At the back of a clear acrylic reptile box, this wall stops the sliding lid and carries two levels of strips. Heights are from its foot, which stands on the floor plate; it fits between side walls 392 mm apart, and its top, at 141 mm, shares a 100 N load from stacked boxes. A ledge 364.8 mm long has its top at 128.3 mm, where a hand can press 100 N over 100 mm, 10 mm out. Two blocks 124 mm long, centred 114 mm either side of the middle, have their undersides at 133 mm. The lid runs in the 4.7 mm between, which must hold within 0.1 mm although the strips vary from 3.8 to 4.2 mm in thickness. The wall needs at least 300 mm² of air openings, none wider than 4.5 mm or lower than 80 mm. Yearly need: 2,000.

The hard demand is the 4.7 mm gap, held to 0.1 mm with strips that vary by 0.4 mm. So the wall itself sets it. Three housings are routed 1 mm deep in one set-up, and the land between the lower and upper ones is the gap. Strips are clamped against that land. The housings are 4.3 mm high, which takes the thickest strip, and cement fills the rest. Each is 2 mm longer than its strip at both ends, so the cutter's 2 mm radius clears the strip's square corners.

The material is 4 mm clear extruded acrylic, which bonds to its neighbours with solvent and keeps 3 mm behind each housing, where the hand's 1 N/mm × 10 mm makes 6.7 MPa. A laser cuts the vents and then the outline.

Thirty 4 mm vents give 377 mm². Their rows lie at 108 and 118 mm, which leaves 4 mm, one sheet thickness, under the ledge's housing.

The part in FreeCAD (millimetres):

```python
"""Rear wall, lying with its inner face up; Y is the height from its foot."""

import FreeCAD as App
import Part
from FreeCAD import Vector

WIDTH = 400
HEIGHT = 145
SHEET = 4  # every made piece is cut from this extruded acrylic sheet, 3.8 to 4.2 thick (ISO 7823-2)
INNER_WIDTH = WIDTH - 2 * SHEET
SIDES = (-1, 1)
FOOT_HEIGHT = 3
WALL_Z, TOP_Z = FOOT_HEIGHT + SHEET, FOOT_HEIGHT + HEIGHT
HOUSING, HOUSING_DEPTH, HOUSING_CORNER = 4.3, 1, 2  # takes the thickest sheet, and thick cement fills the rest
HEADROOM = 0.7  # 0.4 is left with the thickest lid and 0.1 of routing error
END_GAP = 0.6  # at each end of runners and ledges, so that runners always go between the walls and ledges between the runners
RUNNER_WIDTH = 14
HOUSED_X = INNER_WIDTH / 2 + HOUSING_DEPTH
LEDGE_LENGTH = 2 * (HOUSED_X - RUNNER_WIDTH - END_GAP)
PAD_Z = TOP_Z - SHEET
RAIL_Z = PAD_Z - SHEET
LID_Z = RAIL_Z - HEADROOM - SHEET
WALL_HEIGHT, FRONT_HEIGHT = TOP_Z - WALL_Z, LID_Z - WALL_Z
VENT, VENT_ROWS = 4, 2
VENT_DROP, VENT_ROW_PITCH = 23, 10
END_VENTS, END_PITCH = 15, 24.4
MAGNET_PITCH = 114
BLOCK_LENGTH = 124


def wall_vents(count, pitch):
    """Vent centres in a wall, from the middle of its lower edge."""
    top_row = WALL_HEIGHT - VENT_DROP
    return [((i - (count - 1) / 2) * pitch, top_row - row * VENT_ROW_PITCH) for row in range(VENT_ROWS) for i in range(count)]


LOWER, UPPER = FRONT_HEIGHT - HOUSING, RAIL_Z - WALL_Z
REAR_HOUSINGS = [(0, LOWER, LEDGE_LENGTH, HOUSING), *[(s * MAGNET_PITCH, UPPER, BLOCK_LENGTH, HOUSING) for s in SIDES]]
length = INNER_WIDTH
height = WALL_HEIGHT
vents = wall_vents(END_VENTS, END_PITCH)
housings = REAR_HOUSINGS

part = Part.makeBox(length, height, SHEET, Vector(-length / 2, 0, 0))
part = part.cut([Part.makeCylinder(VENT / 2, SHEET, Vector(x, y, 0)) for x, y in vents])
for x, low, strip, width in housings:
    housing_length = strip + 2 * HOUSING_CORNER
    housing = Part.makeBox(housing_length, width, HOUSING_DEPTH, Vector(x - housing_length / 2, low, SHEET - HOUSING_DEPTH))
    upright = [e for e in housing.Edges if e.BoundBox.ZLength > HOUSING_DEPTH / 2]
    part = part.cut(housing.makeFillet(HOUSING_CORNER, upright))

result = part.Solids[0]
Part.show(result)
```
